A dividing head has to line up with the T-slots of a milling table, either on its foot or on its back, and this part does the lining up. It sits in a housing slot 16 mm wide and 4 mm deep, which has an M5 thread 10 mm deep in its floor, and reaches into a table slot 16 mm wide. Along the slot it must stay within 12.5 mm of the thread's centre, because a turning cover and a clamping bolt lie beyond. Users move it between foot and back, among chips and coolant; 1,200 are needed a year.

The key must fit two 16 mm slots closely and still come out by hand. I make it 15.98 mm wide, which leaves 0.02 mm of play, and 8 mm high: 4 mm in the housing and 4 mm in the table.

At 24 mm long it reaches 12 mm either side of the thread, inside the 12.5 mm allowed. That length guides better than a round pin and wears less.

It is milled from C45, hardened, and ground on its sides, since it is pushed into gritty slots again and again. Its upright corners have 1 mm chamfers, which help it into the open end of a slot.

One M5 cap screw holds it. The counterbore is 5.5 mm deep, so the 5 mm head lies below the surface. That leaves 2.5 mm of steel under the head and 3 mm on each side.

CAD program (build123d, mm):

```python
"""Table key."""

from build123d import *

GROUND_FIT = 0.02
CAP_SCREW = {3: (3.4, 6, 3), 5: (5.5, 10, 5.5), 8: (9, 14, 8.5), 10: (11, 17.5, 10.5)}  # hole, counterbore, its depth
KEY_W = 16
KEY_L = 24
KEY_H = 8
HIGH = (Align.CENTER, Align.CENTER, Align.MAX)


def screw_hole(size, sunk=None):
    hole, bore, depth = CAP_SCREW[size]
    CounterBoreHole(hole / 2, bore / 2, sunk or depth)


with BuildPart() as key:
    Box(KEY_W - GROUND_FIT, KEY_L, KEY_H, align=HIGH)
    chamfer(key.edges().filter_by(Axis.Z), 1)
    screw_hole(5)

result = key.part
```
